Dust must stay out of a ball screw nut and grease must stay in. One of these parts does that at each end, 10,000 a year in total.

Heights are from the floor of the recess that it sits in:
- The recess is 32.5 mm across and 1.6 mm deep. A 4 mm round notch is centred on its edge.
- A holder bears down at 1.6 mm height, outside a 30.4 mm circle. Its outer opening is 28.2 mm and ends at 10.6 mm.
- The screw has a 25 mm crest and a right-hand groove of 5 mm lead and 1.6 mm radius, centred on a 25.5 mm circle. The groove's centre passes the notch 1 mm above the floor.
- The screw turns at up to 2,160 rpm, both ways, at -10 to 70 °C. Drag should stay low.

To seal a helical groove, the bore has to be a thread itself. Contact over the whole length would drag and heat, so most of the bore clears the screw by 0.22 mm. A single lip 0.6 mm thick presses by 0.15 mm on crest and groove. I mould it in polyurethane, which resists wear and is soft enough to strip off a threaded core.

The press has to last when the lip is hot. Polyurethane grows by about 0.00015 per °C. From 20 to 70 °C that is 0.09 mm on the lip's 12.35 mm radius, while the steel screw grows by under 0.01 mm. A press of 0.07 mm would be used up, and from about 60 °C the lip would leave the crest. The 0.15 mm leaves 0.06 mm at 70 °C and makes 0.2 mm at -10 °C, where the lip drags most.

A threaded bore works only at the right angle to the screw. A 3.9 mm lug in the notch sets that angle and stops the wiper turning with the screw. The rim is 32.4 mm across and 2 mm thick. The holder squeezes it to 1.6 mm, or 20%, which seals the back face.

The collar is 27.7 mm across, 0.25 mm a side inside the holder, and ends 0.2 mm below its top. A slit 1 mm wide in the outer end stops at the lip, which stays whole.

CAD program (FreeCAD, mm):

```python
"""Wiper."""

import math

import FreeCAD as App
import Part
from FreeCAD import Vector

SCREW_D, LEAD = 25, 5
BALL_D, PITCH_D = 3.175, 25.5
TURNS = 4.75
BALL_PLAY = 0.01
SCREW_CLEAR = 0.22  # between the screw's profile and the bore, apart from the lip
BODY_L = 40
BORE_D = 26
RECESS_D, RECESS_H, NOTCH_D = 32.5, 1.6, 4  # the recess centres a wiper, its notch clocks it to the helix
END_Z = BODY_L / 2
RECESS_Z, NOTCH_AT = END_Z - RECESS_H, Vector(0, -RECESS_D / 2, 0)
PICK_UP_Z, PICK_UP_ANGLE = 12, 90
HELIX_Z = TURNS * LEAD / 2 - PICK_UP_Z  # with PICK_UP, lines the bore's thread up with the screw's groove
PICK_UP = App.Placement(Vector(0, 0, PICK_UP_Z), App.Rotation(Vector(0, 0, 1), PICK_UP_ANGLE))
HOLDER_BORE = 28.2
WIPER_D, WIPER_H = HOLDER_BORE - 0.5, RECESS_H + 8.8
LIP_T, LIP_SQUEEZE = 0.6, 0.15  # only this lip touches the screw, still by 0.06 at 70 °C
RIM_D, RIM_T, LUG_D = RECESS_D - 0.1, 2, NOTCH_D - 0.1  # the holder squeezes the rim into the recess
SLIT_W, SLIT_ANGLE = 1, 190
SLIT_DEPTH = 2  # ends at the lip, which stays whole


def one_turn(section):
    """A section, a wire in the XZ plane, swept through one lead of the helix."""
    path = Part.Wire(Part.makeHelix(LEAD, LEAD, PITCH_D / 2).Edges)
    return path.makePipeShell([section], True, True).translated(Vector(0, 0, HELIX_Z))


def screw_rib(clear):
    """One turn of a rib that lies in the screw's groove, clear of it by so much."""
    r = BALL_D / 2 + BALL_PLAY - clear
    back = BORE_D / 2 - 0.1
    h = math.sqrt(r**2 - (back - PITCH_D / 2) ** 2)
    top, bottom = Vector(back, 0, h), Vector(back, 0, -h)
    arc = Part.Arc(top, Vector(PITCH_D / 2 - r, 0, 0), bottom).toShape()
    return one_turn(Part.Wire([arc, Part.LineSegment(bottom, top).toShape()]))


def threaded_ring(clear, low, high):
    """A length of the wiper whose bore continues the nut's helix, clear of the screw by so much."""
    rib = screw_rib(clear)
    base = Vector(0, 0, -BODY_L / 2)
    ring = Part.makeCylinder(WIPER_D / 2, BODY_L, base)
    ring = ring.cut(Part.makeCylinder(SCREW_D / 2 + clear, BODY_L, base))
    for turn in range(4):
        place = PICK_UP * App.Placement(Vector(0, 0, turn * LEAD - RECESS_Z), App.Rotation())
        ring = ring.fuse(rib.transformed(place.toMatrix()))
    ring = ring.removeSplitter()
    return ring.common(Part.makeCylinder(WIPER_D, high - low, Vector(0, 0, low)))


lip_z = WIPER_H - SLIT_DEPTH
collar, lip = threaded_ring(SCREW_CLEAR, 0, WIPER_H), threaded_ring(-LIP_SQUEEZE, lip_z - LIP_T, lip_z)
rim = Part.makeCylinder(RIM_D / 2, RIM_T).cut(Part.makeCylinder(BORE_D / 2, RIM_T))
lug = Part.makeCylinder(LUG_D / 2, RECESS_H, NOTCH_AT)
wiper = collar.fuse(lip).fuse(rim).fuse(lug).removeSplitter()

slit = Part.makeBox(LEAD, SLIT_W, SLIT_DEPTH, Vector(PITCH_D / 2 - LEAD / 2, -SLIT_W / 2, lip_z))
wiper = wiper.cut(slit.rotated(Vector(0, 0, 0), Vector(0, 0, 1), SLIT_ANGLE))

result = wiper.removeSplitter()
Part.show(result)
```
